A 225 mm fan wheel hangs on its motor by this part, which passes the torque to 40 blades. The motor's rotor has a 143.9 mm spigot and a flange 176 mm across with six M6 threads on a 160 mm circle, the first at 24°. The blades stand 9° apart, are 0.6 mm thick and end in tabs 8.5 mm wide, to be folded over behind. The first blade's convex face has a radius of 17.6 mm about a point 94 mm along x and 14.6 mm below it, seen from the inlet with the rotor's axis as origin; its tab's middle lies at 55.5° from that point. Each blade pulls outward with 10 N here, and starting torque is 6 N m. The air is damp. The shop needs 20,000 a year and cannot weld coated sheet.

Galvanised DX51D sheet of 1.2 mm stands the damp, and a press pierces and blanks the whole disc flat, with no forming.

Each blade tab gets a lens-shaped slot. One side follows the blade's convex face with 0.1 mm of play, so the tab locates the blade's angle. The other side is straight. At its middle the slot is 1.4 mm wide, more than the sheet's thickness, which a punch can stand. About 5 mm of sheet remains between slot and rim to carry the 10 N and to lie under the folded tab.

The 144 mm bore centres the wheel on the spigot with 0.05 mm all round. The six screw holes are 6.6 mm, loose enough not to fight the spigot. At start each screw has to pass only 6 / 0.08 / 6 = 12.5 N, which clamping friction carries.

CAD program (build123d, mm):

```python
"""Back plate."""

from math import cos, radians, sin, sqrt
from build123d import *

WHEEL_D = 225
RING_BORE = 195
SHEET = 1.2
BLADES = 40
BLADE_T = 0.6
BLADE_R = 17
BLADE_CENTRE, BLADE_ANGLE = (94, -14.6), 55.5  # centre of the first blade's curve, and the way to its middle
TAB_W, TAB_L, SLOT_PLAY = 8.5, 6, 0.1
PLATE_BORE = 144
SCREWS = 6
SCREW_PCD = 160
SCREW_ANGLE = 24
SCREW_HOLE = 6.6


def polar(r, angle):
    return r * cos(radians(angle)), r * sin(radians(angle))


def blade_places():
    return [Rot(Z=360 / BLADES * k) * Pos(BLADE_CENTRE) * Rot(Z=BLADE_ANGLE) for k in range(BLADES)]


def tab_slot():
    """Lens-shaped: one side follows the blade's back, the other is straight."""
    half = TAB_W / 2 + 2 * SLOT_PLAY
    with BuildSketch() as slot:
        with Locations((sqrt(BLADE_R**2 - half**2) - SLOT_PLAY, 0)):
            Rectangle(TAB_L, 2 * half, align=(Align.MIN, Align.CENTER))
        Circle(BLADE_R + BLADE_T + SLOT_PLAY, mode=Mode.INTERSECT)
        fillet(slot.vertices(), 0.3)
    return slot.sketch


def make_front_ring(bore=RING_BORE):
    slot = tab_slot()
    with BuildPart() as ring:
        with BuildSketch():
            Circle(WHEEL_D / 2)
            Circle(bore / 2, mode=Mode.SUBTRACT)
            with Locations(*blade_places()):
                add(slot, mode=Mode.SUBTRACT)
        extrude(amount=SHEET)
    return ring.part


def screw_places():
    return [polar(SCREW_PCD / 2, SCREW_ANGLE + 360 / SCREWS * k) for k in range(SCREWS)]


with BuildPart() as plate:
    add(make_front_ring(PLATE_BORE))
    with Locations(*screw_places()):
        Hole(SCREW_HOLE / 2)

result = plate.part
```
